The cover closes a 68 mm plastic air cylinder. Datum is the cylinder's rim, up positive.

- Cylinder: M61 × 1.5 thread from −3.2 to −27.5, bore 59 mm below; seat for a 61 × 1.5 O-ring at the rim. A 3 mm air hole enters at −29.8, and the spring chamber must breathe through it wherever the thread stops.
- A lip seal, 50.4 to 58.6 mm, has its top at −35 and needs backing all round, with 0.5 to 1 mm of play.
- Piston: 50 mm; its rim, 45.3 to 49.4 mm, rises from −26 and must stop at −12.
- Two springs, 43.5 mm outside and 27 mm inside, bear at +3 with up to 620 N. They still push with some 230 N at the cover's last turn, so it is done up and undone only in a fixture that holds it down, with the actuator out of the valve's body.
- Centre: M18 × 1.5 for a cap whose threaded end is 10 mm long, with an 18 × 1.5 O-ring; a 10.5 mm marker passes.
- Upthrust 2.65 kN at 10 bar; 60 °C.
- Largest diameter 76 mm, with grip for a fixture.
- 6,000 a year.

So many functions in one closure call for injection moulding, and the thrust for 30% glass-filled PA6. Over 22.8 mm of M61 thread, 2.65 kN is only about 1.2 MPa of shear.

A skirt reaches down to −34.3, 0.7 mm above the lip seal. Its last 3 mm is an unbroken rim, so the seal is backed all round. Above the rim the skirt narrows to 56 mm, which leaves an annular channel level with the air hole. Two windows, 3 × 21 mm, lead from it into the spring chamber, so the cover's angle doesn't matter.

Sixteen stops end at −12. Each meets the piston's rim over 2.4 × 2 mm; at 10 bar the excess of about 1,270 N gives 17 MPa. The springs bear on a 4 mm plate. The stops surround the outer one, and a 26 mm boss, which also holds the M18 thread, centres the inner one.

Twenty-one ribs, out to 70 mm, give the grip. A groove in the top cores out the thick edge.

The part in FreeCAD (millimetres):

```python
"""Cover."""

import FreeCAD as App
import Part
from FreeCAD import Vector
from math import radians, sin, tan

NECK_TOP = 54.5
SHELF_TOP = 42.5
HEAD_PLAY = 0.3
STROKE = 14
DRAFT = tan(radians(0.6))
UPPER_D = 68
CYLINDER_H = 84
SEAL_STEP = 43
COVER_THREAD = 61
COVER_THREAD_L = 26
LIP_SEAL_H = 6
LIP_SEAL_PLAY = 0.7
COVER_T = 7
RIBS = 21
RIB_W = 5.4
RIB_D = 70
CEILING, COVER_BOSS_D, STOPS, STOP_D, STOP_W = 3, 26, 16, 44.7, 2.4
SKIRT_BORE, SKIRT_D, SKIRT_RIM, SKIRT_NECK_D, VENT_W, VENT_H = 50.4, 58.5, 3, 56, 3, 21  # the unbroken rim backs the lip seal
RIM_GROOVE = (55, 62, 3.5)  # cores the rim from above
CAP_THREAD = 18
CAP_THREAD_L = 10
RING_ROOM, RING_DEPTH, RING_LEAD, THREAD_MOUTH = 2.4, 2.5, 0.6, 3.2  # counterbore for a 1.5 mm O-ring, its lead-in, and the plain mouth of the thread under it
PISTON_H = 32
PISTON_LIFT = 26
BONNET_AT = NECK_TOP
HEAD_AT = BONNET_AT + SHELF_TOP + HEAD_PLAY
PISTON_AT = HEAD_AT + PISTON_LIFT
COVER_AT = HEAD_AT + CYLINDER_H
SKIRT_L = CYLINDER_H - SEAL_STEP - LIP_SEAL_H - LIP_SEAL_PLAY
STOP_L = COVER_AT + CEILING - (PISTON_AT + PISTON_H + STROKE)

ORIGIN = Vector(0, 0, 0)
Z_AXIS = Vector(0, 0, 1)


def rounded_wire(corners):
    """Closed wire through corners (point, corner radius); radius 0 leaves a corner sharp."""
    bends = []
    for i, (point, radius) in enumerate(corners):
        if radius:
            back = (corners[i - 1][0] - point).normalize()
            ahead = (corners[(i + 1) % len(corners)][0] - point).normalize()
            half_angle = back.getAngle(ahead) / 2
            reach = radius / tan(half_angle)
            middle = point + (back + ahead).normalize() * (radius / sin(half_angle) - radius)
            bends.append((point + back * reach, middle, point + ahead * reach))
        else:
            bends.append((point, None, point))
    edges = []
    for i, (start, middle, end) in enumerate(bends):
        edges.append(Part.LineSegment(bends[i - 1][2], start).toShape())
        if middle is not None:
            edges.append(Part.Arc(start, middle, end).toShape())
    return Part.Wire(edges)


def outline(points):
    """Half section of a round piece from corners (diameter, height) or (diameter, height, corner radius)."""
    return Part.Face(rounded_wire([(Vector(d / 2, 0, z), radius[0] if radius else 0) for d, z, *radius in points]))


def tapered_block(length, width, height, taper, radius=0):
    """Block centred on the Z axis and standing on XY, its sides leaning in by the taper angle."""
    sections = []
    for z in (0, height):
        inset = z * tan(radians(taper))
        x, y = length / 2 - inset, width / 2 - inset
        corner = radius - inset if radius else 0
        sections.append(rounded_wire([(Vector(x, y, z), corner), (Vector(-x, y, z), corner),
                                      (Vector(-x, -y, z), corner), (Vector(x, -y, z), corner)]))
    return Part.makeLoft(sections, True, True)


def drafted(d, length):
    return d + 2 * DRAFT * length


def ring_seat(d, mouth, way=-1):
    """Section of the counterbore for an O-ring round the diameter d, from its floor out over the lead-in."""
    return [(d + RING_ROOM, mouth + way * RING_DEPTH), (d + RING_ROOM, mouth + way * RING_LEAD), (d + RING_ROOM + 0.7, mouth)]


def sealed_mouth(d, top):
    """Section of a threaded hole's mouth, from the thread up through its O-ring seat."""
    return [(d, top - THREAD_MOUTH), (d + 0.3, top - THREAD_MOUTH), (d + 0.3, top - RING_DEPTH), *ring_seat(d, top)]


COVER_BOSS_END = COVER_T - CAP_THREAD_L - 1

rim_top = SKIRT_RIM - SKIRT_L
cover = outline([(CAP_THREAD, COVER_BOSS_END), (COVER_BOSS_D - 1, COVER_BOSS_END), (COVER_BOSS_D, CEILING, 0.4), (drafted(SKIRT_BORE, -SKIRT_L - CEILING), CEILING, 1.5), (SKIRT_BORE, -SKIRT_L),
                 (SKIRT_D, -SKIRT_L), (SKIRT_D, rim_top - 0.5), (SKIRT_NECK_D, rim_top), (SKIRT_NECK_D, -COVER_THREAD_L - 1.5), (COVER_THREAD, -COVER_THREAD_L), (COVER_THREAD, 0),
                 (UPPER_D, 0), (drafted(UPPER_D, -COVER_T), COVER_T), *sealed_mouth(CAP_THREAD, COVER_T)[::-1]]).revolve(ORIGIN, Z_AXIS, 360)
inner, outer, floor = RIM_GROOVE
groove = outline([(inner, COVER_T), (inner + 0.6, floor, 1), (outer - 0.6, floor, 1), (outer, COVER_T)]).revolve(ORIGIN, Z_AXIS, 360)
cover = cover.cut(groove)

# grip ribs
rib = tapered_block(2, RIB_W, COVER_T, 1, 0.6).translated(Vector(RIB_D / 2 - 1, 0, 0))
ribs = [rib.rotated(ORIGIN, Z_AXIS, i * 360 / RIBS) for i in range(RIBS)]
cover = cover.fuse(ribs).removeSplitter()

# the piston's stops, rooted 0.3 mm into the ceiling
stop = tapered_block(4, STOP_W, STOP_L + 0.3, -0.6).translated(Vector(STOP_D / 2 + 2, 0, CEILING - STOP_L))
stops = [stop.rotated(ORIGIN, Z_AXIS, (i + 0.5) * 360 / STOPS) for i in range(STOPS)]
cover = cover.fuse(stops).removeSplitter()

for side in (-1, 1):  # the spring chamber breathes through two windows above the rim
    window = tapered_block(VENT_H, VENT_W, 10, -1, 1).rotated(ORIGIN, Vector(0, 1, 0), side * 90)
    cover = cover.cut(window.translated(Vector(side * STOP_D / 2, 0, rim_top + 0.5 + VENT_H / 2)))

result = cover
Part.show(result)
```
